The player turns a guitar tuning machine by this button. Distances are from its inner face along the shaft's axis.
- Shaft end: 3.92 mm round with two flats 3.19 mm apart at the face, narrowing 0.5° a side, and reaching 7.07 mm into the button. It is tapped M2, 5.4 mm deep.
- An M2 x 8 pan head screw, head 4.0 x 1.6 mm, goes in from the tip and must not stand out.
- The screw presses the inner face on a spring washer with a 4.1 mm bore, with up to 140 N. The button must never seat on the shaft instead.
- Torque up to 0.12 N m, by finger and thumb.
- Neighbouring buttons turn on axes 24 mm apart, with at least 5 mm between them. The headstock ends 3 mm short of the inner face.
- Sweat; 600,000 a year.

A flat paddle gives finger and thumb a lever: at 17.4 mm wide, 0.12 N m needs only 7 N on each edge. It sweeps a circle under 18 mm, which leaves 6 mm to the next button.

Die-cast zinc with chrome gives the shape, the socket and the screw's hole in one shot. The mould parts round the middle of the rim, the faces are crowned and the edges rounded for plating.

The socket has the shaft's 0.5° taper and 0.1 mm of play, about 0.076 mm when plated. That allows 0.076/1.14 = 4° of free turn, but the button slides freely and all the screw's force reaches the spring. The socket is 7.7 mm deep, 0.6 mm more than the shaft needs. A round 6 mm boss, 0.3 mm proud, meets the spring.

The screw seats at 10.7 mm, on 3 mm of solid metal. Its head ends 0.5 mm below the 12.8 mm tip, and about 4.3 mm of thread engages.

The part in FreeCAD (millimetres):

```python
"""Button."""

import math

import FreeCAD as App
import Part
from FreeCAD import Vector

PLAY = 0.07
SOCKET_PLAY = 0.1
DRAFT = 1
CORE_DRAFT = 2
ROOT_R = 0.2
BUTTON_SCREW_PITCH = 0.4
NECK_END = 15.2
NECK_BORE = 4
WASHER_T = 0.4
GLIDE_T = 1.1
SPRING_T = 0.3
BACK_OFF = 30  # degrees of the button screw from home, where the spring washer is flat
SPRING_H = SPRING_T + BUTTON_SCREW_PITCH * BACK_OFF / 360  # as fitted
BUTTON_AT = NECK_END + GLIDE_T + WASHER_T + SPRING_H
SHAFT_FLATS = 3.2
FLATS_FROM = 16.5
KEY_TAPER = 0.5  # of the shaft's end and of the button's socket, so that they bear along their whole length
BUTTON_L, BUTTON_W, BUTTON_T, BUTTON_CROWN_R, BUTTON_TAPER = 12.8, 17.4, 7.2, 23, 2.5
BUTTON_SIDE_FROM, BUTTON_SIDE_TO, BUTTON_EDGE_R = 2.2, 10.1, 0.7
ROOT_CORNER_R, TIP_CORNER_R = 0.8, 2
BOSS_D, BOSS_L = 6, 0.3
SOCKET_DEPTH, SCREW_SEAT, SCREW_HOLE_D, HEAD_HOLE_D = 7.7, 10.7, 2.3, 4.2


def slope(angle, length):
    return length * math.tan(math.radians(angle))


def corner(side_z, end_z, r, y, inset):
    """The start, middle and end of the round between the right side and a curved end."""
    half = BUTTON_W / 2
    up = 1 if end_z > side_z else -1
    rise = abs(end_z - side_z)
    end_r = (half**2 + rise**2) / (2 * rise)
    end_centre = Vector(0, y, end_z - up * end_r)
    centre = end_centre + Vector(half - r, 0, up * math.sqrt((end_r - r) ** 2 - (half - r) ** 2))
    side = Vector(1, 0, 0)
    end = (centre - end_centre).normalize()
    middle = (side + end).normalize()
    return [centre + direction * (r - inset) for direction in (side, middle, end)]


def button_outline(y):
    """The outline of the button at y, drafted from the middle plane."""
    inset = slope(DRAFT, abs(y))
    root = corner(BUTTON_SIDE_FROM, BOSS_L, ROOT_CORNER_R, y, inset)
    tip = corner(BUTTON_SIDE_TO, BUTTON_L, TIP_CORNER_R, y, inset)
    left_root = [Vector(-p.x, p.y, p.z) for p in root]
    left_tip = [Vector(-p.x, p.y, p.z) for p in tip]
    curves = [
        Part.Arc(left_root[2], Vector(0, y, BOSS_L + inset), root[2]),
        Part.Arc(root[2], root[1], root[0]),
        Part.LineSegment(root[0], tip[0]),
        Part.Arc(tip[0], tip[1], tip[2]),
        Part.Arc(tip[2], Vector(0, y, BUTTON_L - inset), left_tip[2]),
        Part.Arc(left_tip[2], left_tip[1], left_tip[0]),
        Part.LineSegment(left_tip[0], left_root[0]),
        Part.Arc(left_root[0], left_root[1], left_root[2]),
    ]
    return Part.Wire([curve.toShape() for curve in curves])


def button_body():
    """The outside of the button: a paddle with crowned faces and curved ends, on a round boss."""
    depth = BUTTON_T / 2 + 0.5
    body = Part.makeLoft([button_outline(y) for y in (-depth, 0, depth)], True, True)
    for side in (1, -1):
        crown = Part.makeCylinder(BUTTON_CROWN_R, 3 * BUTTON_L, Vector(0, 0, -1.5 * BUTTON_L))
        crown.rotate(Vector(0, 0, 0), Vector(1, 0, 0), side * BUTTON_TAPER)
        crown.translate(Vector(0, side * (BUTTON_T / 2 - BUTTON_CROWN_R), 0))
        body = body.common(crown)
    crowned = [face for face in body.Faces if isinstance(face.Surface, Part.Cylinder)]
    body = body.makeFillet(BUTTON_EDGE_R, [edge for face in crowned for edge in face.Edges])
    boss = Part.makeCylinder(BOSS_D / 2, SOCKET_DEPTH / 2)
    boss = boss.makeFillet(ROOT_R, [min(boss.Edges, key=lambda edge: edge.CenterOfMass.z)])
    return body.fuse(boss)


def button_cores():
    """The socket, a sliding fit on the shaft's tapered end, and the stepped hole of the screw."""
    over = SOCKET_PLAY - 2 * slope(KEY_TAPER, BUTTON_AT - FLATS_FROM)
    inset = slope(KEY_TAPER, SOCKET_DEPTH)
    r = (NECK_BORE - PLAY + over) / 2
    flat = (SHAFT_FLATS + over) / 2
    flats = Part.Face(Part.makePolygon([
        Vector(-r - 1, -flat, 0),
        Vector(-r - 1, flat, 0),
        Vector(-r - 1, flat - inset, SOCKET_DEPTH),
        Vector(-r - 1, inset - flat, SOCKET_DEPTH),
        Vector(-r - 1, -flat, 0),
    ])).extrude(Vector(2 * r + 2, 0, 0))
    socket = Part.makeCone(r, r - inset, SOCKET_DEPTH).common(flats)
    screw_hole = Part.Face(Part.makePolygon([
        Vector(0, 0, SOCKET_DEPTH),
        Vector(SCREW_HOLE_D / 2, 0, SOCKET_DEPTH),
        Vector(SCREW_HOLE_D / 2 + slope(CORE_DRAFT, SCREW_SEAT - SOCKET_DEPTH), 0, SCREW_SEAT),
        Vector(HEAD_HOLE_D / 2, 0, SCREW_SEAT),
        Vector(HEAD_HOLE_D / 2 + slope(CORE_DRAFT, BUTTON_L + 1 - SCREW_SEAT), 0, BUTTON_L + 1),
        Vector(0, 0, BUTTON_L + 1),
        Vector(0, 0, SOCKET_DEPTH),
    ])).revolve(Vector(0, 0, 0), Vector(0, 0, 1), 360)
    return socket, screw_hole


socket, screw_hole = button_cores()
result = button_body().cut(socket).cut(screw_hole)
Part.show(result)
```
